Each suspension arm of a small rover swings on a fixed pivot that stands out from the hull's side plate. Please design that pivot.

The plate is 2 mm aluminium with a 4.2 mm hole for an M4 screw. The arm's brass hub has a bore of 7 mm, is 13.5 mm long and 13 mm outside. It must turn freely through 25° when the screw is fully tight, and its end must stay at least 1 mm off the plate. The pivot may stand out 17 mm at most, without the screw's head and washer; that washer is 12 mm across.

The wheel loads it with up to 33 N, 38 mm out from the plate's outer face. A spring pulls the arm with up to 106 N, 9 mm inward of that face. Grease is applied at assembly, and grit is about. We make 12,000 a year.

The screw has to clamp hard without gripping the hub, so the bush takes the clamping force through its own length. It is 15.3 mm long: a 1.5 mm foot, the hub's 13.5 mm and 0.3 mm of float.

The journal is 6.94 mm, which leaves 0.06 mm in the hub's bore for grease. The foot is 12 mm across. It holds the hub off the plate and spreads the clamp on soft aluminium. The wheel tilts the bush with 33 × 38 = 1,254 N mm; over the foot's 6 mm radius that is 210 N, far less than a tight M4 screw gives. The spring pulls from the other side of the plate, which lowers it.

Free-cutting steel suits 12,000 turned pieces and makes a good partner for brass. It is drilled 4.2 mm through, chamfered at both ends and nickel-plated.

The model, in build123d:

```python
"""Pivot bush. Clamped to the side plate; the arm's greased hub swings on its journal, between its foot and a thick washer."""

from build123d import *

EDGE = 0.3  # lead-in chamfers
M4_HOLE = 4.2
BUSH_D, BUSH_FOOT, BUSH_JOURNAL, ARM_FLOAT = 12, 1.5, 6.94, 0.3
ARM_HUB_L = 13.5
BUSH_L = BUSH_FOOT + ARM_HUB_L + ARM_FLOAT
UP = (Align.CENTER, Align.CENTER, Align.MIN)

with BuildPart() as bush:
    Cylinder(BUSH_D / 2, BUSH_FOOT, align=UP)
    Cylinder(BUSH_JOURNAL / 2, BUSH_L, align=UP)
    ends = bush.edges().filter_by(GeomType.CIRCLE).group_by(Axis.Z)
    chamfer(ends[0] + ends[-1], EDGE)
    Cylinder(M4_HOLE / 2, BUSH_L, align=UP, mode=Mode.SUBTRACT)

result = bush.part
```
